- Body of an air-applied parking brake. It floats, so that both pads press.
- Datum: disc's middle plane on the ram's axis; x points away from the disc's centre, z toward the air cylinder.
- Disc: 5.6 mm thick, edge at x = 15.
- Carrier tongue: z = 19 to 39, ending at x = -3, with a notch 25 mm across round the ram. Two shoulder screws, 8 x 35 mm with M6 ends, pass it at x = -12.5, y = ±20. Wave springs 3 mm high lie under it.
- Cylinder: 69.9 mm across, seated at z = 47, clamped by four M6 screws at ±30 mm.
- Ram and both pads: 22 mm across. The pad beyond the disc is set by an M12 screw.
- The space under the piston must breathe through a G1/8 port.
- Guards: a 2 mm plate on each flank closes the throat's side, held by two M6 screws at x = 34, z = -13 and 6.
- Force at 8 bar: 2.5 kN.
- 300 a year, in a dusty hall.

The body is a C round the disc. The throat is 12 mm high and ends at x = 19, which is 4 mm past the disc's edge. Behind it stands a back 31 mm deep and 54 mm wide. With 2.5 kN acting 34.5 mm from its middle, the stress there is about 12 MPa. The cylinder's flange works harder. Over the tongue's slot it is 8 mm thick and 48 mm wide beside the ram's bore, and half the force pulls on it 28 mm out, which makes about 70 MPa. Aluminium 6061-T6 yields at 240 MPa, so it is ample, and quick to mill.

A second slot takes the tongue. It is 23 mm high, for 20 mm of plate and the 3 mm springs, and stops 1 mm off the tongue's end. The shoulder screws are held on both sides of it: threaded below, and in reamed 8 mm bores above.

One 22 mm bore guides the ram and runs on across the throat into a pocket for the far pad, so the two pads line up. A 76 mm square flange carries the cylinder in a recess 2 mm deep.

At 300 a year a block milled in three set-ups (top, underside, and all four sides on an indexing head) beats a casting with its tool.

The part in CadQuery (millimetres):

```python
"""Caliper."""

from math import radians, tan
import cadquery as cq

UP = (0, 0, 1)
DOWN = (0, 0, -1)
WEST = (-1, 0, 0)
SIDES = (-1, 1)


class Thread:
    def __init__(self, d, pitch, drill):
        self.d, self.pitch, self.drill = d, pitch, drill


class Drilling:
    def __init__(self, at, along, d, depth, thread=None, thread_depth=0):
        self.at, self.along = at, along
        self.d, self.depth = d, depth
        self.thread, self.thread_depth = thread, thread_depth


M6 = Thread(6, 1, 5)
M12 = Thread(12, 1.75, 10.2)
G18 = Thread(9.73, 0.907, 8.8)


def tapped(at, along, thread, depth, drilled=None):
    return Drilling(at, along, thread.drill, drilled or depth + 3 * thread.pitch, thread, depth)


def corners(x, y):
    return [(sx * x, sy * y) for sx in SIDES for sy in SIDES]


FOOT_T = 20
PAD_D = 22
CALIPER_FACE, CALIPER_BACK, CALIPER_W, CALIPER_FOOT, CALIPER_NECK, CALIPER_TOP, CALIPER_BEVEL = -20, 50, 54, -28, 39, 49, 4
THROAT, THROAT_W, ANVIL_POCKET = 19, 12, -13
BRAKE_PLATE = 76
BRAKE_PLATE_CORNER = 5
BRAKE_SCREWS = corners(30, 30)
BRAKE_D = 70
BRAKE_SEAT = 47
GUIDES = [(-12.5, side * 20) for side in SIDES]
GUIDE_D = 8
TONGUE_END = -3
WAVE_SPRING = (8.2, 12, 3)
SLOT_END, SLOT_FLOOR = TONGUE_END + 1, CALIPER_NECK - FOOT_T - WAVE_SPRING[2]
GUARD_SCREWS = [(34, -13), (34, 6)]
TIE_SCREW_HOLES = [tapped((x, y, CALIPER_TOP), DOWN, M6, 13) for x, y in BRAKE_SCREWS]
ADJUSTER_HOLE = tapped((0, 0, CALIPER_FOOT), UP, M12, 19, 23)
GUIDE_BORES = [Drilling((x, y, BRAKE_SEAT), DOWN, GUIDE_D, 12) for x, y in GUIDES]
GUIDE_THREADS = [tapped((x, y, SLOT_FLOOR), DOWN, M6, 12, 14) for x, y in GUIDES]
BRAKE_VENT = tapped((CALIPER_BACK, 0, 16), WEST, G18, 8)
GUARD_HOLES = [tapped((x, side * CALIPER_W / 2, z), (0, -side, 0), M6, 12) for side in SIDES for x, z in GUARD_SCREWS]
CALIPER_HOLES = [BRAKE_VENT, Drilling(BRAKE_VENT.at, WEST, 4, 27), Drilling((24, 0, BRAKE_SEAT), DOWN, 4, 32), *GUARD_HOLES, *GUIDE_BORES, *GUIDE_THREADS]


def rod(d, z0, z1):
    return cq.Workplane("XY", origin=(0, 0, z0)).circle(d / 2).extrude(z1 - z0)


def drill(body, holes):
    """Drilled and tapped holes, each ending in the point of a 118 degree drill."""
    for hole in holes:
        outline = [(0, 0), (hole.d / 2, 0), (hole.d / 2, hole.depth), (0, hole.depth + hole.d / 2 / tan(radians(59)))]
        if hole.thread:
            outline[1:2] = [(hole.thread.d / 2, 0), (hole.thread.d / 2, hole.thread_depth), (hole.d / 2, hole.thread_depth)]
        tool = cq.Workplane("XZ").polyline(outline).close().revolve(360, (0, 0, 0), (0, 1, 0))
        place = cq.Location(cq.Plane(origin=hole.at, normal=hole.along))
        body = body.cut(cq.Workplane(obj=tool.val().moved(place)))
    return body


jaw = (
    cq.Workplane("XY", origin=(CALIPER_FACE, 0, CALIPER_FOOT))
    .box(CALIPER_BACK - CALIPER_FACE, CALIPER_W, CALIPER_NECK - CALIPER_FOOT, centered=(False, True, False))
    .edges("|Z")
    .chamfer(CALIPER_BEVEL)
)
plate = (
    cq.Workplane("XY", origin=(0, 0, CALIPER_NECK))
    .box(BRAKE_PLATE, BRAKE_PLATE, CALIPER_TOP - CALIPER_NECK, centered=(True, True, False))
    .edges("|Z")
    .fillet(BRAKE_PLATE_CORNER)
)
throat = cq.Workplane("XY", origin=(CALIPER_FACE, 0, 0)).box(
    THROAT - CALIPER_FACE, CALIPER_W, THROAT_W, centered=(False, True, True)
)
slot = cq.Workplane("XY", origin=(CALIPER_FACE, 0, SLOT_FLOOR)).box(
    SLOT_END - CALIPER_FACE, CALIPER_W, CALIPER_NECK - SLOT_FLOOR, centered=(False, True, False)
)

piece = (
    jaw.union(plate)
    .cut(throat)
    .cut(slot)
    .cut(rod(BRAKE_D, BRAKE_SEAT, CALIPER_TOP))
    .cut(rod(PAD_D, ANVIL_POCKET, BRAKE_SEAT))
)

result = drill(piece, [*TIE_SCREW_HOLES, ADJUSTER_HOLE, *CALIPER_HOLES])
```
